- Cools the computer module of a robotic mower. The module sits in a sealed body without a fan and gives off 5 W.
- Datum: the middle of the module's top face; x sideways, y forward, z up; mm.
- Module: 40 × 40, flat on top, lying level.
- Free room: x −50 to 50, y −24 to 24, z up to 42. Plugs and leads lie behind it.
- The module's solder joints carry the part, so it should be light.
- The air inside is still, and warmer than the garden's 40 °C. Aim for no more than 30 °C between air and sink.
- Bonded on; shaken by driving over roots.
- 5,000 a year.

Still air takes away little heat, so surface counts most. Six fins, 2 mm thick and 32 mm high, stand on a 3 mm base. The gaps are 5.6 mm, wide enough for air to rise between the fins.

The section is 40 mm wide, like the module, because plugs limit it in y. In x there is room, so the sink is 80 mm long and overhangs the module by 20 mm at each end. Its surface is about 430 × 80 = 34,000 mm². At an assumed 6 W/m²K, 5 W warms it by 5 / (0.034 × 6) = 24 °C over the air. That is within the aim, but has to be tested, as narrow gaps may breathe less well. Black anodising helps it radiate.

The section is the same all along, so it is extruded in 6063-T6, which flows well into thin fins and conducts well. A saw cuts it to length, and nothing needs machining. The underside stays flat for a thin bond.

The model, in CadQuery:

```python
"""Heat sink."""

import cadquery as cq

MODULE_SIZE = (40, 40, 4)
SINK_FINS, SINK_L, SINK_H, SINK_BASE, SINK_FIN_T = 6, 80, 35, 3, 2


def sink_section():
    w, pitch = MODULE_SIZE[0], (MODULE_SIZE[0] - SINK_FIN_T) / (SINK_FINS - 1)
    fins = [p for k in range(SINK_FINS) for x in [w / 2 - k * pitch] for p in ((x, SINK_BASE), (x, SINK_H), (x - SINK_FIN_T, SINK_H), (x - SINK_FIN_T, SINK_BASE))]
    return [(-w / 2, 0), (w / 2, 0), *fins[1:-1]]


sink = cq.Workplane("YZ").polyline(sink_section()).close().extrude(SINK_L / 2, both=True)

result = sink
```
